- Main arm of a gripper's left finger; it swings 46.6° under a base plate whose underside is at z −5.
- Datum: root axis; x toward the knuckle, +y toward the other finger, z 0 at the plate's top.
- Gear sector: 32 across its hub, z −5.7 to −11.7. At radius 11.5 it has M2.5 screws at 8° and −42° and a 2.5 dowel at −17°. The root shaft has a 9 mm pilot, z −11.7 to −14.7.
- Knuckle at x 80: 3 mm pivot screw with a 6 mm head, from above. The tip carrier needs z −11.7 to −23.
- Guide link: 7.5 wide, top at z −10.1, running 10.6 to 12 mm to the +y side.
- A separate floor closes the underside, z −25.7 to −29, held by M2 screws at (29.5, −3.5) and (60, 0.6).
- Worst load: 4 N m about the root, 250 N at the knuckle.
- 200 a year.

The guide has to swing out on the +y side, so the link is a channel that is open there and below: a top plate, and one outer wall, 1 to 2 mm thick, that wraps part of the knuckle. I mill it from 7075, as the fine threads and the thin lug need the stronger alloy.

The top plate is 4 mm thick, which leaves 0.4 mm over the guide, and is pocketed to 1.5 mm. Even if that skin alone, 30 mm wide, took all 4 N m, it would see 4,000 / 225 = 18 MPa.

The sector lies in a round recess on a 5 mm thick block. Its dowel carries 4,000 / 11.5 = 350 N, or 71 MPa in shear. A tongue below holds the 9 mm shaft pilot. If the outer wall ran back to x 6 at full height, the recess would thin its rear end to a knife edge, 0.04 mm thick and 6 mm high. So above z −11.7 the wall ends at x 8, where it is 1.1 mm thick.

At the knuckle the lug is 6 mm thick, counterbored 4.5 mm deep so that the screw's head is sunk. Two 4.8 mm pillars reach down to the floor, pilot it and take its screws.

CAD program (OpenSCAD, mm):

```openscad
// Left link.

$fn = 96;
eps = 0.01;

PITCH = 0.4;  // of the M2 floor screws
DRILL_POINT = 140;
PRESS = 0.02;
DOWEL = 2.5;
GEAR_WIDTH = 6;
LINK_LENGTH = 80;
LINK_TOP = -5.7;
LINK_HEIGHT = 23.3;
TOP_PLATE = 4;
FLOOR_PLATE = 3.3;
LUG = 6;
LINK_BOTTOM = LINK_TOP - LINK_HEIGHT;
GEAR_BOTTOM = LINK_TOP - GEAR_WIDTH;
TAIL_RADIUS = 16;
KNUCKLE_BORE = 7.6;
KNUCKLE_BORE_DEPTH = 4.5;
PIN = 3;
TAIL_RADIUS_SCREWS = 11.5;
TAIL_SCREW_ANGLES = [-8, 42];  // from the link's line
TAIL_DOWEL_ANGLE = 17;
FLOOR_SCREWS = [[29.5, 3.5], [60, -0.6]];  // the pillars pilot in the floor
PILLAR_D = 4.8;
PILLAR_SEAT = 0.8;
SHAFT_PILOT = 9;
TONGUE_BOTTOM = -14.7;

NOSE = [[87, 5.2, 6], [85, -3.8, 7], [72.5, -18.6, 2]];
OUTER_EDGE = [[6, 15.2], [45, 14.3], [87, 5.2]];
EYE_ROOM = 4.7;
WALL_END = 36;
WALL_END_RADIUS = 1;
POCKET_RADIUS = 3.2;
PILLAR_END = LINK_BOTTOM + FLOOR_PLATE - PILLAR_SEAT;

ceiling = LINK_TOP - TOP_PLATE;
rear = OUTER_EDGE[0].x;
eye = [LINK_LENGTH, 0];

function polar(r, degrees, centre = [0, 0]) = centre + r * [cos(degrees), sin(degrees)];
function heading(v) = atan2(v.y, v.x);
function xy(p) = [p.x, p.y];
function unit(v) = v / norm(v);

// Points along an arc; skip = 1 leaves out the first one.
function arc(centre, r, from, to, skip = 0) =
    let (n = ceil(abs(to - from) / 360 * max($fn, 4 * r)))
    [for (i = [skip:n]) polar(r, from + (to - from) * i / n, centre)];

// The middle of the circle through three points.
function circumcentre(a, b, c) =
    let (u = b - a, v = c - a)
    a + [v.y * (u * u) - u.y * (v * v), u.x * (v * v) - v.x * (u * u)] / (2 * cross(u, v));

// Where a line from p along the unit vector d first meets a circle.
function meet(centre, r, p, d) =
    let (f = p - centre, b = f * d)
    p + d * (-b - sqrt(b * b - f * f + r * r));

// The corner p = [x, y, radius] between its neighbours a and b, rounded if it has a radius.
function corner(a, p, b) =
    len(p) < 3 ? [p] :
    let (
        u = unit(xy(a) - xy(p)),
        v = unit(xy(b) - xy(p)),
        half = acos(u * v) / 2,
        centre = xy(p) + unit(u + v) * p[2] / sin(half),
        start = heading(xy(p) + u * p[2] / tan(half) - centre),
        turn = sign(cross(-u, v)) * (180 - 2 * half)
    )
    arc(centre, p[2], start, start + turn);

// A polygon through [x, y], or [x, y, radius] where the corner is rounded.
module outline(c) {
    n = len(c);
    polygon([for (i = [0:n - 1]) each corner(c[(i + n - 1) % n], c[i], c[(i + 1) % n])]);
}

module down_from(z, h = LINK_HEIGHT) {
    translate([0, 0, z - h]) linear_extrude(h) children();
}

// A hole that goes up from the origin, with a 90 degree countersink or lead-in, sink across.
module hole(d, depth, sink = 0) {
    translate([0, 0, -eps]) cylinder(d = d, h = depth + eps);
    if (sink > d) {
        lead = (sink - d) / 2;
        translate([0, 0, -eps]) cylinder(r1 = sink / 2 + eps, r2 = d / 2, h = lead + eps);
    }
}

module tapped_blind(d, depth) {
    core = d - PITCH;
    core_depth = depth + 2 * PITCH;
    hole(d, depth);
    hole(core, core_depth);
    translate([0, 0, core_depth - eps]) cylinder(d = core, h = eps);
    translate([0, 0, core_depth])
        cylinder(d1 = core, d2 = 0, h = core / 2 / tan(DRILL_POINT / 2));
}

// The outer edge and the nose, closed by the inner edge.
module link_plan() {
    c = circumcentre(OUTER_EDGE[0], OUTER_EDGE[1], OUTER_EDGE[2]);
    R = norm(OUTER_EDGE[0] - c);
    r = NOSE[0][2];
    d = unit(xy(NOSE[1]) - xy(NOSE[0]));
    inward = [d.y, -d.x];
    tip = meet(c, R - r, xy(NOSE[0]) + r * inward, d);
    polygon(concat(
        arc(c, R, heading(OUTER_EDGE[0] - c), heading(tip - c)),
        arc(tip, r, heading(tip - c), heading(-inward), skip = 1),
        corner(NOSE[0], NOSE[1], NOSE[2]),
        corner(NOSE[1], NOSE[2], [22, -15.4]),
        [[22, -15.4], [rear, -12]]
    ));
}

wall_start = [-10, 12.4];
wall_stop = polar(EYE_ROOM, 73, eye);
wall_centre = circumcentre(wall_start, [45, 12.7], wall_stop);
wall_radius = norm(wall_start - wall_centre);

// All that lies inside the link's outer wall.
module channel() {
    r = WALL_END_RADIUS;
    a = WALL_END + asin(r / (EYE_ROOM + r));
    polygon(concat(
        arc(wall_centre, wall_radius, heading(wall_start - wall_centre), heading(wall_stop - wall_centre)),
        arc(eye, EYE_ROOM, 73, a, skip = 1),
        arc(polar(EYE_ROOM + r, a, eye), r, a + 180, WALL_END + 270, skip = 1),
        [polar(14, WALL_END, eye), [95, -30], [-10, -30]]
    ));
}

// Carries the sector; rounded into the outer wall.
module block() {
    r = POCKET_RADIUS;
    c = meet(wall_centre, wall_radius - r, [20 + r, 20], [0, -1]);
    a = heading(c - wall_centre);
    polygon(concat(
        [[-12, -5.8]],
        corner([-12, -5.8], [20, -5.8, 3], [20, 20]),
        arc(c, r, 180, a),
        [[polar(r, a, c).x, 20], [-12, 20]]
    ));
}

// Carries the knuckle; rounded into the outer wall.
module lug() {
    r = POCKET_RADIUS;
    x = LINK_LENGTH - 5.5;
    c = meet(wall_centre, wall_radius - r, [x - r, 20], [0, -1]);
    a = heading(c - wall_centre);
    polygon(concat(
        [[polar(r, a, c).x, 20]],
        arc(c, r, a, 0),
        corner([x, 20], [x, -5.5, 5.4], [96, -5.5]),
        [[96, -5.5], [96, 20]]
    ));
}

module link_holes() {
    // knuckle head
    translate([LINK_LENGTH, 0, LINK_TOP]) mirror([0, 0, 1]) hole(KNUCKLE_BORE, KNUCKLE_BORE_DEPTH);
    // knuckle
    translate([LINK_LENGTH, 0, LINK_TOP - LUG]) hole(PIN, LUG - KNUCKLE_BORE_DEPTH + eps);
    // shaft pilot
    translate([0, 0, TONGUE_BOTTOM])
        hole(SHAFT_PILOT, GEAR_BOTTOM - TONGUE_BOTTOM + eps, sink = SHAFT_PILOT + 0.6);
    // sector screws
    for (a = TAIL_SCREW_ANGLES)
        translate([each polar(TAIL_RADIUS_SCREWS, a), GEAR_BOTTOM]) mirror([0, 0, 1]) hole(2.5, 5 + eps);
    // sector dowel
    translate([each polar(TAIL_RADIUS_SCREWS, TAIL_DOWEL_ANGLE), GEAR_BOTTOM])
        mirror([0, 0, 1]) hole(DOWEL - PRESS, 5 + eps, sink = DOWEL + 0.5);
    // floor screws
    for (p = FLOOR_SCREWS)
        translate([each p, PILLAR_END]) tapped_blind(2, 6.5);
}

module shell() {
    difference() {
        down_from(LINK_TOP) link_plan();
        down_from(GEAR_BOTTOM - 5) channel();
        down_from(LINK_TOP - LUG) difference() {
            channel();
            block();
        }
        down_from(ceiling) difference() {
            channel();
            block();
            lug();
        }
        down_from(LINK_TOP - 1.5, TOP_PLATE - 1.5 + eps)
            outline([[20.6, -12.8, 3.2], [70, -16, 3.2], [72, -12, 3.2], [72, 6, 3.2], [46, 11.5, 40], [20.6, 13, 3.2]]);
        // the sector lies in this recess
        down_from(LINK_TOP + eps, GEAR_WIDTH + eps) circle(TAIL_RADIUS + 0.3, $fn = 180);
        // beside the recess the outer wall ends further forward, not in a knife edge
        down_from(LINK_TOP + eps, GEAR_WIDTH + eps) translate([rear - 1, 10]) square([3, 10]);
    }
}

module right_link() {
    difference() {
        union() {
            shell();
            // pillars for the floor
            for (p = FLOOR_SCREWS)
                translate([each p, PILLAR_END])
                    cylinder(d = PILLAR_D, h = LINK_TOP - 1.5 - PILLAR_END + eps);
            down_from(GEAR_BOTTOM, GEAR_BOTTOM - TONGUE_BOTTOM)
                outline([[-6.2, -5.8, 5.7], [rear + 1, -5.8], [rear + 1, 10], [rear, 10], [rear, 6.2, 3.2], [-6.2, 6.2, 6.1]]);
        }
        link_holes();
    }
}

mirror([0, 1, 0]) right_link();
```
